Between the valve housing and the gear set of a small hydraulic motor sits a plate that leads oil to five chambers and seals one side of the rotor. All radii are from the motor's axis; angles run counterclockwise, seen from the housing.

- Housing, Ø60 with a Ø30 bore: five Ø5 oilways at radius 20.5, at 54° and every 72°; two Ø7 oilways at radius 21.5, at 18° and 162°.
- Three M8 screws pass at radius 21.5, at 90°, 234° and 306°. They also set the angle, within 0.3°.
- Gear set: the rotor slides on the plate and always covers it out to radius 10.7. Beyond that, chambers reach 225 bar.
- A drive shaft with a Ø14 head is threaded through the middle at assembly.
- The output shaft's end, Ø29.4 with a Ø15 hollow, may push on the plate with 800 N.
- An O-ring 54 × 1.5 seals the gear-set side; its groove must drain to the 306° screw hole.
- 3,000 a year; up to 8 thick.

The rotor slides on one face and the shaft's end rubs on the other, so both must be hard and flat. I turn the plate from 20MnCr5, drill it, case-harden it and grind it.

The centre bore is Ø16. It passes the Ø14 head with 2 mm to spare, and leaves a sealing land of 10.7 − 8 = 2.7 under the rotor at its narrowest.

Inside the housing's Ø30 bore the plate has no support. Taken as a plain cantilever, with 225 bar on the 4.3 mm strip between radius 10.7 and 15 and half of that on the 2.7 mm land, a 6 mm plate bends with about 63 N/mm², so 6 is ample.

The screw holes are Ø8.2: 0.1 of clearance at radius 21.5 is 0.27°. The O-ring groove is 2 wide and 1.15 deep, for 23% squeeze, with a 1.5 mm notch into the 306° hole.

The part in FreeCAD (millimetres):

```python
"""Distributor plate. Its face on the gear set is at z = 0, and +z points to the housing."""

import FreeCAD as App
import Part
from FreeCAD import Vector
from math import cos, radians, sin

BODY_D = 60
EDGE = 0.3
PLATE_T = 6
GLAND_D, GLAND_W, GLAND_H = 57.2, 2, 1.15  # face groove, 23% squeeze
VENT_W = 1.5  # a notch drains the groove into the 306° screw hole
LOBES = 5
LOBE_PITCH_R = 21.5
LOBE_ANGLES = [18 + 360 / LOBES * i for i in range(LOBES)]
CHAMBER_ANGLES = [a + 180 / LOBES for a in LOBE_ANGLES]
TRANSFER_ANGLES = LOBE_ANGLES[0], LOBE_ANGLES[2]  # the two Ø7 oilways
TIE_ANGLES = LOBE_ANGLES[1], LOBE_ANGLES[3], LOBE_ANGLES[4]
VENT_ANGLE = TIE_ANGLES[2]
TIE_HOLE_D = 8.2  # a close fit: the screws set the plate's angle
TRANSFER_D = 7
DISTRIBUTOR_BORE = 16
WINDOW_D = 5
WAY_R = 20.5


def polar(r, angle):
    return Vector(r * cos(radians(angle)), r * sin(radians(angle)), 0)


def circle_of(r, angles):
    return [polar(r, a) for a in angles]


def holes(diameter, thickness, points):
    return [Part.makeCylinder(diameter / 2, thickness + 2, p - Vector(0, 0, 1)) for p in points]


def gland():
    inner_r = GLAND_D / 2 - GLAND_W
    ring = Part.makeCylinder(GLAND_D / 2, GLAND_H).cut(Part.makeCylinder(inner_r, GLAND_H))
    notch = Part.makeBox(3, VENT_W, GLAND_H, Vector(inner_r - 3 / 2, -VENT_W / 2, 0))
    notch = notch.rotated(Vector(0, 0, 0), Vector(0, 0, 1), VENT_ANGLE)
    return ring.fuse(notch).removeSplitter()


def disc(thickness):
    """The disc with its screw holes and Ø7 oilways, and the O-ring groove in the face on the gear set."""
    body = Part.makeCylinder(BODY_D / 2, thickness)
    body = body.makeChamfer(EDGE, [e for e in body.Edges if isinstance(e.Curve, Part.Circle)])
    tools = holes(TIE_HOLE_D, thickness, circle_of(LOBE_PITCH_R, TIE_ANGLES))
    tools += holes(TRANSFER_D, thickness, circle_of(LOBE_PITCH_R, TRANSFER_ANGLES))
    return body.cut(tools).cut(gland())


plate = disc(PLATE_T)
plate = plate.cut(
    holes(DISTRIBUTOR_BORE, PLATE_T, [Vector(0, 0, 0)])
    + holes(WINDOW_D, PLATE_T, circle_of(WAY_R, CHAMBER_ANGLES))
)

result = plate.removeSplitter()
Part.show(result)
```
